The user takes this frame off by hand to clear hair from a robot vacuum's roller. In place, it borders the suction mouth and keeps the roller in. Datum: middle of the roller's axis; x left, y rearward, z up; the floor is at z −20.5.

- Roller: Ø40.8 × 154, its tufts trimmed to 14.8 mm radius at x ±38.
- Housing: ends at z −11.5. It has four ledges 12 mm wide with tops at z 0: front at x ±68, edge y −25.1; rear at x ±47.5, edge y 36.
- Right bearing block: loose, 15.7 mm square, x −79.4 to −86.5, to be held up at z −7.9.
- Rubber wiping strip: 152 × 8 × 1.5 mm, ten Ø3.2 holes at 15 mm pitch, on y 21.
- Chassis opening: x −89.5 to 89.8, y −28.3 to 40.8.

It slides over carpet and rug edges. 100,000 a year.

Removal without tools suggests snaps, and frequent removal suggests a tough plastic, so the guard is moulded in ABS. It is a plate of 178 × 67 × 2.2 mm. A frame round the mouth reaches down to 3.2 mm above the floor, with sloping outer sides.

Four hooks close over the housing's ledges by 0.6 mm. Each leaf is about 11.5 mm long and 1.75 mm thick at its root, so it strains 1.5 × 1.75 × 0.6 / 11.5² = 1.2%. Their undersides are 45° ramps that let go when the user pulls the two grips at the rear edge. The front hooks meet the plate in an inner corner of 0.8 mm radius, on the side that bending stretches. A sharp corner would about double the strain there, to some 2.4%, near ABS's yield, and frequent removal would crack them; the radius keeps it to about 1.2 times, or 1.4%.

Two bars cross the mouth where the tufts are trimmed, and keep a rug's edge from being drawn in. A short rib at the right end holds up the loose bearing block, so taking the guard off also frees the roller. Ten Ø3.1 studs locate the wiping strip, and glue holds it.

Steel reaching through the grip windows forms the rear hooks; two slides form the front ones.

The part in FreeCAD (millimetres):

```python
"""Roller guard. The origin is on the floor under the robot's middle; the brief's datum is at (ROLLER_X, ROLLER_Y, ROLLER_Z)."""

import math
import FreeCAD as App
import Part
from FreeCAD import Vector

DRAFT = 0.55
ROLLER_X = -7
ROLLER_Y = 27
ROLLER_Z = 20.5
ROLLER_L = 154
GUARD_X, GUARD_Y, GUARD_TOP, GUARD_LOW, MOUTH_Y, BAR_PITCH = (-96, 82), (-0.5, 66.5), 9, 3.2, (8, 46), 76
LATCH_PITCH = 79.5
LATCH_W = 27
STUD_COUNT = 10
STUD_PITCH = 15
STUD_Y = 48
LIP_T = 1.5
FRONT_HOOKS, REAR_HOOKS, HOOK_Y, HOOK_W, HOOK_CATCH = (-75, 61), (-54.5, 40.5), (1.7, 63.2), 10, ROLLER_Z + 0.05
HOOK_RAMP = 0.6
HOOK_ROOT = 0.8  # radius


def rect(x0, x1, y0, y1, z, r=0):
    """A level rectangular wire at height z, with corner radius r."""
    if not r:
        return Part.makePolygon([Vector(x0, y0, z), Vector(x1, y0, z), Vector(x1, y1, z), Vector(x0, y1, z), Vector(x0, y0, z)])
    centres = [(x0 + r, y0 + r, 180), (x1 - r, y0 + r, 270), (x1 - r, y1 - r, 0), (x0 + r, y1 - r, 90)]
    arcs = [Part.makeCircle(r, Vector(x, y, z), Vector(0, 0, 1), a, a + 90) for x, y, a in centres]
    edges = []
    for k, arc in enumerate(arcs):
        edges += [Part.makeLine(arcs[k - 1].Vertexes[-1].Point, arc.Vertexes[0].Point), arc]
    return Part.Wire(edges)


def prism(x0, x1, y0, y1, z0, z1, draft=DRAFT, r=0):
    """The rectangle carried from z0 to z1, narrowing by the draft as it goes."""
    i = abs(z1 - z0) * math.tan(math.radians(draft))
    end = rect(x0 + i, x1 - i, y0 + i, y1 - i, z1, r - i if r else 0)
    return Part.makeLoft([rect(x0, x1, y0, y1, z0, r), end], True, True)


def peg(d, at, root, tip, lead=0.3):
    """Straight pin, pointing down, with a lead-in at the tip."""
    below = tip + lead
    down = Vector(0, 0, -1)
    pin = Part.makeCylinder(d / 2, root - below, Vector(*at, root), down)
    return pin.fuse(Part.makeCone(d / 2, d / 2 - lead, lead, Vector(*at, below), down))


STUDS = [(ROLLER_X + STUD_PITCH * (k - (STUD_COUNT - 1) / 2), STUD_Y) for k in range(STUD_COUNT)]
ROLLER_ENDS = (ROLLER_X - ROLLER_L / 2, ROLLER_X + ROLLER_L / 2)


def hook_width(x):
    return prism(x - HOOK_W / 2, x + HOOK_W / 2, -100, 100, GUARD_TOP - 3, HOOK_CATCH + 4)


(x0, x1), (y0, y1), (m0, m1), under = ROLLER_ENDS, GUARD_Y, MOUTH_Y, GUARD_TOP - 2.2
latches = [ROLLER_X + side * LATCH_PITCH / 2 for side in (-1, 1)]

# plate with drafted edges and a chamfer around its underside
chamfer = 1.2
slope = math.tan(math.radians(DRAFT))
sections = []
for z, inset in [
    (GUARD_TOP, 0),
    (under + chamfer, (GUARD_TOP - under - chamfer) * slope),
    (under, (GUARD_TOP - under) * slope + chamfer),
]:
    sections.append(rect(GUARD_X[0] + inset, GUARD_X[1] - inset, y0 + inset, y1 - inset, z, 6 - inset))
guard = Part.makeLoft(sections, True, True)

guard = guard.fuse(prism(x0 - 3.6, x1 + 4, m0 - 3.6, m1 + 4.4, under, GUARD_LOW, 12, 1.5))
guard = guard.cut(prism(x0 - 1.6, x1 + 1.6, m0 - 1.2, m1 + 1.2, GUARD_TOP, GUARD_LOW, 11))

pads = []
for side in (1, -1):
    x = ROLLER_X + side * BAR_PITCH / 2
    pads.append(prism(x - 1.25, x + 1.25, m0 - 1, m1 + 1, GUARD_LOW, GUARD_LOW + 2, 0))
pads += [peg(3.1, at, GUARD_LOW, GUARD_LOW - LIP_T - 0.3) for at in STUDS]
for x in latches:
    pads.append(prism(x - LATCH_W / 2 + 1, x + LATCH_W / 2 - 1, HOOK_Y[1] + 0.15, y1 - 0.8, under + 1.3, under - 1.5, 8))
pads.append(prism(x0 - 8.4, x0 - 6, ROLLER_Y - 5, ROLLER_Y + 5, GUARD_TOP, ROLLER_Z - 7.9))
guard = guard.fuse(pads).removeSplitter()

pockets = [
    prism(GUARD_X[0] + 2, x0 - 5, 28, 43, under, under + 0.4, 0),
    prism(x1 + 5.5, GUARD_X[1] - 2, 28, 43, under, under + 0.4, 0),
]
for x in latches:
    pockets.append(prism(x - LATCH_W / 2, x + LATCH_W / 2, y1 - 9, HOOK_Y[1] + 0.15, under, GUARD_TOP, 0))
guard = guard.cut(pockets)

# hooks onto the housing's ledges; their 45 degree ramps let go when the two grips are pulled
hook = [(0.15, GUARD_TOP), (1.9, GUARD_TOP), (1.5, HOOK_CATCH + 3), (0.5, HOOK_CATCH + 3), (-0.8, HOOK_CATCH + 0.9), (-0.8, HOOK_CATCH + HOOK_RAMP), (0, HOOK_CATCH - 0.2)]
hooks = []
for y, outward, places in zip(HOOK_Y, (-1, 1), (FRONT_HOOKS, REAR_HOOKS)):
    for x in places:
        points = [Vector(x - HOOK_W, y + outward * out, z) for out, z in hook]
        profile = Part.Face(Part.makePolygon(points + points[:1]))
        hooks.append(profile.extrude(Vector(2 * HOOK_W, 0, 0)).common(hook_width(x)))
guard = guard.fuse(hooks).removeSplitter()

# a radius in the front hooks' inner corners, which bending stretches; the rear hooks run on into the windows' walls
corner_y = HOOK_Y[0] - 0.15
angle = math.atan2(HOOK_CATCH - 0.2 - GUARD_TOP, 0.15)
reach = HOOK_ROOT / math.tan(angle / 2)
roots = []
for x in FRONT_HOOKS:
    start = x - HOOK_W
    on_hook = Vector(start, corner_y + reach * math.cos(angle), GUARD_TOP + reach * math.sin(angle))
    middle = Vector(start, corner_y + reach - HOOK_ROOT * math.cos(angle / 2), GUARD_TOP + HOOK_ROOT - HOOK_ROOT * math.sin(angle / 2))
    on_plate = Vector(start, corner_y + reach, GUARD_TOP)
    sides = Part.makePolygon([
        on_plate,
        Vector(start, on_plate.y, GUARD_TOP - 1),
        Vector(start, HOOK_Y[0] - 1, GUARD_TOP - 1),
        Vector(start, HOOK_Y[0] - 1, on_hook.z),
        on_hook,
    ])
    root = Part.Face(Part.Wire(sides.Edges + [Part.Arc(on_hook, middle, on_plate).toShape()]))
    roots.append(root.extrude(Vector(2 * HOOK_W, 0, 0)).common(hook_width(x)))

result = guard.fuse(roots).removeSplitter()
Part.show(result)
```
